- A fitter turns this needle to set how fast trapped air leaves an air cylinder's end cushion.
- Datum: the upper edge of a 2.2 mm seat hole in the cap; heights upward along the needle.
- Cap thread: M4 × 0.5, from 2.5 to 9.5 mm.
- Seal bore: 5 mm, from 10.1 to 16 mm, for an O-ring 3.2 × 1.
- A fixed washer with a 3.2 mm hole lies from 16 to 16.5 mm. It must keep the needle from being screwed out.
- A screwdriver with a 2.5 mm blade comes from above.
- About 4.5 turns from shut to fully open, with fine control near shut.
- 8 bar below the seal, moist air, -20 to 80 °C.
- 3,000 a year.

The needle is turned in one piece from 303 stainless, which cuts cleanly and stands moist air. Its taper runs from 1.6 to 2.8 mm over 4 mm and measures 2.2 mm at the middle, where it shuts the seat. One turn lifts it 0.5 mm and opens only about 0.5 mm²; the whole hole has 3.8 mm².

The 4.9 mm head ends at 13.75 mm. It meets the washer after 2.25 mm, which is 4.5 turns at 0.5 mm pitch. Over 3.5 mm of full thread is still engaged there, against 0.8 × 19.6 = 16 N of air at 8 bar.

The O-ring groove has a 3.4 mm floor. That leaves 0.8 mm for the 1 mm cord, a squeeze of 20 %, which also keeps the setting from drifting. A 2.8 mm stem can rise through the washer's hole as the needle opens, and has a slot 0.6 mm wide and 1 mm deep for the screwdriver.

The part in OpenSCAD (millimetres):

```openscad
// Cushion needle.

$fn = 96;

M4_FINE = [4, 0.5, 3.5];
LEAD_IN = 0.4;
NEEDLE_TIP = 1.6;
NEEDLE_SHANK_D = 2.8;
NEEDLE_TAPER = 2;  // the taper reaches so far each side of the seat
// above the seat
NEEDLE_THREAD = [3.2, 9.3];
NEEDLE_NECK_D = 3.2;
NEEDLE_HEAD = [10.5, 13.75];
NEEDLE_HEAD_D = 4.9;
NEEDLE_GROOVE = [11.3, 12.7];
NEEDLE_GROOVE_D = 3.4;
NEEDLE_STEM_D = 2.8;
NEEDLE_TOP = 15;
NEEDLE_SLOT = [0.6, 1];

thread = M4_FINE[0] / 2;
head = NEEDLE_HEAD_D / 2;
neck = NEEDLE_NECK_D / 2;

module needle() {
    difference() {
        rotate_extrude()
            polygon([
                [0, -NEEDLE_TAPER],
                [NEEDLE_TIP / 2, -NEEDLE_TAPER],
                [NEEDLE_SHANK_D / 2, NEEDLE_TAPER],
                [NEEDLE_SHANK_D / 2, NEEDLE_THREAD[0]],
                [thread - LEAD_IN, NEEDLE_THREAD[0]],
                [thread, NEEDLE_THREAD[0] + LEAD_IN],
                [thread, NEEDLE_THREAD[1]],
                [neck, NEEDLE_THREAD[1]],
                [neck, NEEDLE_HEAD[0]],
                [head, NEEDLE_HEAD[0]],
                [head, NEEDLE_GROOVE[0]],
                [NEEDLE_GROOVE_D / 2, NEEDLE_GROOVE[0]],
                [NEEDLE_GROOVE_D / 2, NEEDLE_GROOVE[1]],
                [head, NEEDLE_GROOVE[1]],
                [head, NEEDLE_HEAD[1]],
                [NEEDLE_STEM_D / 2, NEEDLE_HEAD[1]],
                [NEEDLE_STEM_D / 2, NEEDLE_TOP],
                [0, NEEDLE_TOP]
            ]);
        translate([0, 0, NEEDLE_TOP])
            cube([NEEDLE_HEAD_D, NEEDLE_SLOT[0], 2 * NEEDLE_SLOT[1]], center = true);
    }
}

needle();
```
